A plastic handle has to pass 43.5 N m to a steel shaft through a hub 13 mm thick and 36 mm in diameter, and this piece sits inside that hub as the link between them. The shaft is 12 mm in diameter with three flats 4.75 mm from its axis; its fourth side is left round, so that the handle goes on one way only. A retaining clip 18.5 mm across bears on the hub's outer face and needs metal under it. The hub's inner face has a round recess, 19 mm across and 1.5 mm deep, down to the piece; the shaft's flats begin at the floor of this recess. The hub is moulded round the piece and must neither turn nor slide on it, and the mould has to seal on its end faces. Each of the 5,000 handles made a year takes one.

Why not mould the socket directly? Over 11.5 mm of length, the shaft's three flats would press at up to about 280 MPa near their edges, more than glass-filled plastic can bear. C45 can.

The torque must then reach the plastic over a larger shape. A hexagon of 25.4 mm across flats, a stock bar size, brings the pressure down to about 50 MPa at the corners and leaves 3.3 mm of plastic outside them in the 36 mm hub.

The bar is sawn, then faced to 11.5 mm so that the mould seals on it. A turned groove, 3 mm wide and 24 mm in diameter at its floor, fills with plastic and stops the hub from sliding off.

The socket is drilled and broached. Three walls lie 0.05 mm off the shaft's flats, and three sides of an octagon hold its round side. The clip bears on the steel face.

The part in OpenSCAD (millimetres):

```openscad
// Hub insert.

$fn = 96;

SHAFT_D = 12;
HUB_T = 13;
RECESS_DEEP = 1.5;
FLAT_R = 4.75;
SOCKET_PLAY = 0.05;
INSERT_FLATS = 25.4;
INSERT_T = HUB_T - RECESS_DEEP;
INSERT_GROOVE = [24, 3];  // the hub is moulded into the groove

broached = true;

groove_d = INSERT_GROOVE[0];
groove_w = INSERT_GROOVE[1];
eps = 0.01;

// Three walls lie on the shaft's flats; three sides of an octagon hold its round side.
module socket() {
    flat = FLAT_R + SOCKET_PLAY;
    intersection() {
        rotate(22.5)
            circle(r = (SHAFT_D / 2 + SOCKET_PLAY) / cos(180 / 8), $fn = 8);
        translate([-flat, -flat])
            square([SHAFT_D, 2 * flat]);
    }
}

module groove() {
    translate([0, 0, (INSERT_T - groove_w) / 2])
        linear_extrude(groove_w)
            difference() {
                circle(r = INSERT_FLATS);
                circle(d = groove_d);
            }
}

module insert() {
    difference() {
        cylinder(r = INSERT_FLATS / 2 / cos(180 / 6), h = INSERT_T, $fn = 6);
        if (broached)
            translate([0, 0, -eps])
                linear_extrude(INSERT_T + 2 * eps)
                    socket();
        groove();
    }
}

insert();
```
